- Housing of a small motor. It joins bracket, front bearing, stator and rear end shield on one axis.
- Datum: mounting face, depths rearward; angles counter-clockwise from the shaft end.
- Bracket: four M3 threads on a 30 mm circle at 87, 207, 267 and 327°, screws entering 4 mm; 2.2 mm hole at R17.3, 126°.
- Bearing 15 x 5 mm, 1 mm proud, bonded with 0.02 mm play. Touch only its outer ring, outside 13.3 mm; its shields are sunk 0.05 mm. Load 35 N radial, 12 N outward.
- A 7.8 mm shaft collar turns behind the bearing; the rotor starts at 6.5 mm.
- Stator: 39.87 mm, pressed in, front end at 7.0 mm; key 2 mm wide to R20.2 at 67°. Winding starts at 4.5 mm.
- End shield: flange 40.67 x 0.85 mm, front at 13.4 mm, held for good; its edge is notched 6 mm wide at 107, 147 and 187° and 1.6 mm wide at 347°.
- Outside 48 mm at most.
- 500,000 a year.

Three fits must share an axis, at a volume that suits press tools. I draw the can from 1.2 mm DX51D, 41.9 mm across and 14.7 mm deep, with the bearing pocket in its face, then bore all three seats in one chucking.

The pocket is 15.02 mm wide and 4 mm deep, which leaves the bearing 1 mm proud. Its lip has an 11.5 mm hole: it bears on the outer ring, not the sunk shield, and clears the collar.

Sheet alone gives an M3 thread little hold. Collars 0.8 mm high bring the metal to 2 mm, nearly four pitches, and end well above the winding.

The stator seat is 39.8 mm and the shield seat 40.6 mm, each 0.07 mm under its part and each with a shoulder and a lead-in. A 2.1 mm keyway sets the stator's angle. The rim stands 0.45 mm behind the flange, and six staked lengths of it fold over to lock the shield.

The model, in CadQuery:

```python
"""Can. The mounting face is z = 0 and z runs toward the shaft end, so depths are negative here."""

from math import cos, radians, sin, tan
import cadquery as cq

PATTERN_TURN = -3  # turns the thread pattern from HOOD_AT, the side of the motor's connector
HOOD_AT = 270
BOND_GAP = 0.02  # on the diameter, for retaining compound round the front outer ring
KEY_PLAY = 0.05  # a side, at keys, dowels and pilots
LEAD_IN = 0.3
FRONT_BEARING = (6, 15, 5, 7.9, 8.9, 13.3)  # 696ZZ; its outer ring is the motor's pilot
PILOT_H = 1
CAN_D, CAN_H, CAN_T = 41.9, 14.7, 1.2
CAN_CORNER, DRAW_R = 0.6, 0.3  # inside radii
SEAT_STOCK, SEAT_R = 0.15, 0.1  # the seats are bored in one chucking instead of sized in the die
POCKET_D, POCKET_DEPTH = FRONT_BEARING[1] + BOND_GAP, FRONT_BEARING[2] - PILOT_H
POCKET_HOLE = 11.5  # the lip bears on the outer ring only
MOUNT_PCD, MOUNT_THREAD, MOUNT_SINK = 30, 3, 3.3  # M3 on PCD 30
MOUNT_ANGLES = [HOOD_AT + PATTERN_TURN + a for a in (-60, 0, 60, 180)]
SCREW_ENTRY, SCREW_CLEAR = 4, 0.5  # the host's screws may enter 4 (M3 x 6 through 2) and then clear the winding's crown
COLLAR_D, COLLAR_H = 3.7, 0.8  # extruded under each thread from the metal of its own hole
LOCATOR_D, LOCATOR_R, LOCATOR_AT = 2.2, 17.3, 126
STATOR_SEAT_D, SHIELD_SEAT_D, SHIELD_SEAT_DEPTH = 39.8, 40.6, 1.3  # stack and end shield each stop on a shoulder of their own
SEAT_LEAD_ANGLE = 20
STAKE_ARC, STAKE_H, STAKE_CUT, STAKE_LUG = 14, 0.25, 0.35, 0.35  # inside the rim
SLOTS = 9
PITCH = 360 / SLOTS
FIRST_TOOTH = (MOUNT_ANGLES[0] + PITCH / 2) % PITCH  # three of the threads lie over the gaps between coils
TOOTH_ANGLES = [FIRST_TOOTH + k * PITCH for k in range(SLOTS)]
SLOT_ANGLES = [a + PITCH / 2 for a in TOOTH_ANGLES]
STAKE_ANGLES = SLOT_ANGLES[::3] + SLOT_ANGLES[2::3]  # three pairs, between the end shield's notches
STACK_KEY_AT = TOOTH_ANGLES[1]
STACK_KEY_W = 2
STACK_KEY_X = 20.2
CAP_T = 0.6
COIL_BUILD = 1.9
STATOR_SEAT_DEPTH = SCREW_ENTRY + SCREW_CLEAR + COIL_BUILD + CAP_T
SHEET = 1
SHIELD_WALL_R = 19.2
FLANGE_T = SHEET - SEAT_STOCK


def polar(r, angle):
    return r * cos(radians(angle)), r * sin(radians(angle))


def ring_of(r, angles):
    """Places on a circle."""
    return [polar(r, a) for a in angles]


def lean(height, angle):
    return height * tan(radians(angle))


def outline(points):
    """A polygon; a third number rounds that corner."""
    corners = [p[:2] for p in points]
    sketch = cq.Sketch().polygon(corners + corners[:1])
    for x, y, radius in (p for p in points if len(p) == 3):
        sketch = sketch.reset().vertices(cq.selectors.NearestToPointSelector((x, y, 0))).fillet(radius)
    return sketch.reset()


def turned(points, start=0, arc=360):
    """An outline of (radius, z) points, revolved about z from the start angle on."""
    body = cq.Workplane("XZ").placeSketch(outline(points)).revolve(arc, (0, 0, 0), (0, 1, 0))
    return body.rotate((0, 0, 0), (0, 0, 1), start)


def drawn_can():
    """The cup as it leaves the die, with the bearing pocket drawn inward."""
    r, pocket, floor = CAN_D / 2, FRONT_BEARING[1] / 2 - SEAT_STOCK, SEAT_STOCK - POCKET_DEPTH
    return turned([
        (0, floor), (pocket, floor, DRAW_R), (pocket, 0, DRAW_R + CAN_T), (r, 0, CAN_CORNER + CAN_T), (r, -CAN_H),
        (r - CAN_T, -CAN_H), (r - CAN_T, -CAN_T, CAN_CORNER), (pocket + CAN_T, -CAN_T, DRAW_R),
        (pocket + CAN_T, floor - CAN_T, DRAW_R + CAN_T), (0, floor - CAN_T)])


def can_keyway():
    """Ironed into the wall by a rib on the last punch."""
    inner, outer = SHIELD_WALL_R, STACK_KEY_X + KEY_PLAY
    return (
        cq.Workplane("XY", origin=(0, 0, -CAN_H))
        .center((inner + outer) / 2, 0)
        .rect(outer - inner, STACK_KEY_W + 2 * KEY_PLAY)
        .extrude(CAN_H + LEAD_IN - STATOR_SEAT_DEPTH)
        .rotate((0, 0, 0), (0, 0, 1), STACK_KEY_AT)
    )


def can_seats():
    """The stepped bore for end shield and stack, as (radius, z) from the rim inward."""
    shield, stack, step, lead = SHIELD_SEAT_D / 2, STATOR_SEAT_D / 2, SHIELD_SEAT_DEPTH - CAN_H, lean(LEAD_IN, SEAT_LEAD_ANGLE)
    return [(shield + lead, -CAN_H), (shield, LEAD_IN - CAN_H), (shield, step, SEAT_R), (stack + lead, step), (stack, step + LEAD_IN), (stack, -STATOR_SEAT_DEPTH, SEAT_R)]


def can_blank():
    """The can before it is staked."""
    mounts = ring_of(MOUNT_PCD / 2, MOUNT_ANGLES)
    collars = (
        cq.Workplane("XY", origin=(0, 0, -CAN_T - COLLAR_H))
        .pushPoints(mounts)
        .circle(COLLAR_D / 2)
        .extrude(COLLAR_H)
    )
    return (
        drawn_can()
        .union(collars)
        .copyWorkplane(cq.Workplane("XY"))
        .pushPoints(mounts)
        .cskHole(MOUNT_THREAD, MOUNT_SINK, 90, CAN_T + COLLAR_H)
        .pushPoints([polar(LOCATOR_R, LOCATOR_AT)])
        .hole(LOCATOR_D)
        .pushPoints([(0, 0)])
        .hole(POCKET_HOLE)
        .cut(can_keyway())
        .cut(cq.Workplane("XY").circle(POCKET_D / 2).extrude(-POCKET_DEPTH))
        .cut(turned([(0, -STATOR_SEAT_DEPTH), (0, -CAN_H), *can_seats()]))
    )


lug, cut = SHIELD_SEAT_D / 2 - STAKE_LUG, SHIELD_SEAT_D / 2 + STAKE_CUT
foot, flange = STAKE_H - CAN_H, SHIELD_SEAT_DEPTH - FLANGE_T - CAN_H
can = can_blank()
for angle in STAKE_ANGLES:  # a chisel folds the rim's inner edge onto the end shield's flange
    start = angle - STAKE_ARC / 2
    can = can.union(turned([(lug, foot), (cut, foot), (cut, flange), (lug, flange)], start, STAKE_ARC))
    can = can.cut(turned([(lug, -CAN_H), (cut, -CAN_H), (cut, foot), (lug, foot)], start, STAKE_ARC))

result = can
```
